This part joins two pneumatic rods to the front of a slide table. Heights are from the table face, widths from the centre line.

- Table end: 76 mm wide, from 0.5 to 19 mm high, with M5 threads at ±32, height 7, and 3 mm dowels standing out 4 mm at ±20, height 5.
- Rods at ±16, height 35. Each ends in a spool: 10 mm neck, 7.2 mm long, between 17 mm flanges, the outer one 4 mm thick. The spools are already on the rods when this part is fitted, and until then the table can slide back without them.
- The rods push with 440 N together and must be free to float 0.5 mm sideways.
- A urethane bumper on the inner side at height 32, which takes a return blow of 0.16 J: stem 6.2 mm, 4.2 mm long, with a 7 mm barb.
- Two M6 tool threads in front at ±29, height 25.
- Room: heights 0 to 50, 15 mm thick, nothing proud in front.
- Indoor use; 4,000 a year.

The spools are in place first, so the plate needs slots open at the top, and it slides over them from below. Meanwhile the table stands 5 mm back, so that its dowels, which stand out 4 mm, clear the plate; then it comes forward and they run into their holes. Each slot is 12.5 mm wide in a 7 mm web, which leaves 0.2 mm of axial play. A 19 mm recess in front takes the outer flange with 1 mm of room to each side. Its 6 mm depth and the web make the plate 13 mm thick, and the 4 mm flange stays below the front face.

The rods push far above the screws, so the plate levers on its lower edge: 440 × 34.5 / 6.5 = 2.3 kN, shared by two sunk M5 screws. The bumper's blow needs testing. Slip-fit dowel holes set the position.

The bumper's barb snaps through a 6 mm hole with a 4 mm neck and opens into an 8 mm counterbore. Everything but a small V-mark in the top edge can be milled from two sides of a 6061 flat bar. The slot faces stay bare, so their wear is to be tested.

The part in build123d (millimetres):

```python
"""End plate."""

import math
from typing import NamedTuple
from build123d import *

class Bore(NamedTuple):
    """A hole from a face: drilled, and then tapped, reamed or counterbored."""
    drill: float
    depth: float                 # of the full diameter
    blind: bool = True           # ends in the drill's point
    thread: float = 0
    pitch: float = 0
    thread_depth: float = 0
    sink: float = 0              # counterbore
    sink_depth: float = 0
    mouth: float = 0.3           # lead-in chamfer
    sink_r: float = 0            # at the counterbore's floor, in steel that is hardened


DRILL_POINT = 140
LEAD_IN = 0.3
BORE_Y = 16
BORE_Z = 35
BORE_YS = (-BORE_Y, BORE_Y)
DOWEL_SLIP = Bore(3.05, 5)
TABLE_W = 76
LAND_H = 0.5
EDGE_CHAMFER = 2.5
PLATE_T = 13
PLATE_SCREWS = [(-32, 7), (32, 7)]
PLATE_DOWELS = [(-20, 5), (20, 5)]
PLATE_Z = 45.5
SLOT_W, WEB_T, RECESS_W = 12.5, 7, 19
PLATE_SCREW_HOLE = Bore(5.5, PLATE_T, False, sink=9.5, sink_depth=7.5)
PLATE_TOOL_SPOTS = [(-29, 25), (29, 25)]
PLATE_TOOL_HOLE = Bore(5, PLATE_T, False, 6, 1, PLATE_T)
BUMPER_Z = 32
BARB_HOLE, BARB_NECK = 6, 4                     # the end bumper snaps through this hole
BUMPER_HOLE = Bore(BARB_HOLE, PLATE_T, False, sink=8, sink_depth=PLATE_T - BARB_NECK)
MARK_Y, MARK_DEPTH = 33, 0.7                    # V-groove in the top edge
CORNER = (Align.MIN, Align.MIN)


def turned(*points):
    """The solid that an outline of (radius, z) points sweeps about Z."""
    with BuildPart(mode=Mode.PRIVATE) as solid:
        with BuildSketch(Plane.XZ):
            Polygon(*points, align=None)
        revolve(axis=Axis.Z)
    return solid.part


def point_length(d):
    return d / 2 / math.tan(math.radians(DRILL_POINT / 2))


def drill(hole, normal, spots):
    """Cuts the hole at each spot of a face that looks along normal."""
    r, wide, step = hole.drill / 2, (hole.sink or hole.thread or hole.drill) / 2, hole.sink_depth or hole.thread_depth
    side = [(wide + hole.mouth, 0), (wide, -hole.mouth)] if hole.mouth else [(wide, 0)]
    if step:
        side.append((wide, -step))
    if 0 < step < hole.depth:
        side.append((r, -step))
    if step < hole.depth:
        side.append((r, -hole.depth))
    cutter = turned((0, 0), *side, (0, -hole.depth - hole.blind * point_length(hole.drill)))
    if hole.sink_r:
        cutter = cutter.fillet(hole.sink_r, rim(cutter, hole.sink, -step))
    with Locations(*[Plane(spot, z_dir=normal).location for spot in spots]):
        add(cutter, mode=Mode.SUBTRACT)


def span(y0, y1, z0, z1, mode=Mode.ADD):
    """A rectangle between two corners of the open sketch."""
    with Locations((min(y0, y1), min(z0, z1))):
        Rectangle(abs(y1 - y0), abs(z1 - z0), align=CORNER, mode=mode)


def rim(shape, d, z):
    """The circular edges of diameter d at the height z."""
    return shape.edges().filter_by(GeomType.CIRCLE).filter_by(lambda e: abs(2 * e.radius - d) < 1e-3 and abs(e.arc_center.Z - z) < 1e-3)


with BuildPart() as plate:
    with BuildSketch(Plane.YZ) as outline:
        span(-TABLE_W / 2, TABLE_W / 2, LAND_H, PLATE_Z)
        chamfer(outline.vertices().group_by(Axis.Y)[0], EDGE_CHAMFER)
        with Locations((MARK_Y, PLATE_Z)):
            RegularPolygon(MARK_DEPTH, 4, mode=Mode.SUBTRACT)
    extrude(amount=PLATE_T)
    for width, floor in ((SLOT_W, 0), (RECESS_W, WEB_T)):     # open slots for the rods' spools
        with BuildSketch(Plane.YZ.offset(floor)):
            with Locations(*[(y, PLATE_Z) for y in BORE_YS]):
                SlotCenterToCenter(2 * (PLATE_Z - BORE_Z), width, rotation=90)
        extrude(amount=PLATE_T, mode=Mode.SUBTRACT)
    mouths = [e for e in plate.edges().filter_by(Axis.X).group_by(Axis.Z)[-1] if abs(abs(abs(e.center().Y) - BORE_Y) - SLOT_W / 2) < 0.01]
    chamfer(mouths, LEAD_IN)
    drill(PLATE_SCREW_HOLE, (1, 0, 0), [(PLATE_T, y, z) for y, z in PLATE_SCREWS])
    drill(PLATE_TOOL_HOLE, (1, 0, 0), [(PLATE_T, y, z) for y, z in PLATE_TOOL_SPOTS])
    drill(BUMPER_HOLE, (1, 0, 0), [(PLATE_T, 0, BUMPER_Z)])
    drill(Bore(BARB_HOLE, BARB_NECK, False), (-1, 0, 0), [(0, 0, BUMPER_Z)])      # lead-in for the barb
    drill(DOWEL_SLIP, (-1, 0, 0), [(0, y, z) for y, z in PLATE_DOWELS])

result = plate.part
```
